Each driven wheel of a 3.75 kg floor robot needs a short axle that takes torque from an acetal gear on one side of two 686 bearings (6 mm bore, 5 mm wide) to a glass-filled nylon wheel hub on the other. Measured outward from the first bearing's inner face, the bearings fill 0 to 5 and 7.3 to 12.3 mm, the hub 12.3 to 18.6 mm, and the gear's hub lies inboard, from 0 to 5.4 mm, with nothing to stand out beyond it. The wheel's load, up to 37 N, acts at 11.8 mm and the torque peaks at 1.1 N m; an M3 x 5 screw with a 0.5 mm washer retains the wheel without clamping the bearings, the second bearing goes on from the wheel's side, and damp floors must not rust it. Yearly need: 400,000.

Both plastic parts have to be driven without slipping, so the axle has a hexagon at each end. Cold heading forms both from wire with little waste, which suits 400,000 a year in C10C steel.

The gear leaves room for a head only 3 mm high, so it is 8 mm across flats: the peak pressure on the acetal, if it bears over that full height, is 2 × 1,100/(4.62² × 3) = 34 MPa. At 5 mm across flats it would be 88 MPa, too much. The outer hexagon can be 5 mm, because the hub is 6.3 mm long, and its 5.8 mm corners let the second bearing pass.

Between them the 6 mm shank is ground for the bearings. The load falls inside the outer bearing, so bending is slight. Torsion at the tapped end is about 52 MPa, taking a 5 mm round with a 3 mm hole.

The tip stands 0.15 mm past the hub, so the washer clamps on steel and the bearings keep their play. The M3 thread is 7 mm deep. Zinc plating keeps off rust.

CAD program (CadQuery, mm):

```python
"""Axle. z = 0 is the underside of its head."""

import math

import cadquery as cq

CASE_FLOOR = 1.8
ARM_FACE = 110
BEARING_AT, HUB_FACE = (108.2, 115.5), 126.8
ARM_INSIDE = ARM_FACE - CASE_FLOOR


def hexagon(across, z=0):
    return cq.Workplane("XY", origin=(0, 0, z)).polygon(6, across / math.cos(math.pi / 6))


def turned(profile):
    """The profile (r, z) revolved about z."""
    return cq.Workplane("XZ").polyline(profile).close().revolve(360, (0, 0, 0), (0, 1, 0))


AXLE_HEAD, AXLE_END, AXLE_SEAT = 8, 5, 2.3  # the hexagons across flats; the head's seat in the gear
AXLE_SHANK = BEARING_AT[1] + 5 - ARM_INSIDE + AXLE_SEAT
AXLE_TIP = HUB_FACE + 0.15  # the washer clamps on steel and leaves the bearings their end play
AXLE_LENGTH = AXLE_TIP - ARM_INSIDE + AXLE_SEAT
AXLE_HEAD_HEIGHT, AXLE_TAPPED, AXLE_DRILLED, AXLE_NOSE = 3, 7, 9, 2.3

head = hexagon(AXLE_HEAD).extrude(-AXLE_HEAD_HEIGHT)
shank = turned([(0, 0), (3, 0), (3, AXLE_SHANK - 0.5), (2.9, AXLE_SHANK), (0, AXLE_SHANK)])
end = hexagon(AXLE_END, AXLE_SHANK).extrude(AXLE_LENGTH - AXLE_SHANK)
nose = turned([(AXLE_NOSE, AXLE_LENGTH), (AXLE_NOSE + 1, AXLE_LENGTH - 1), (AXLE_NOSE + 1, AXLE_LENGTH)])
bore = turned([
    (0, AXLE_LENGTH),
    (1.5, AXLE_LENGTH),
    (1.5, AXLE_LENGTH - AXLE_TAPPED),
    (1.25, AXLE_LENGTH - AXLE_TAPPED),
    (1.25, AXLE_LENGTH - AXLE_DRILLED),
    (0, AXLE_LENGTH - AXLE_DRILLED - 0.75),
])

result = head.union(shank).union(end).cut(nose).cut(bore)
```
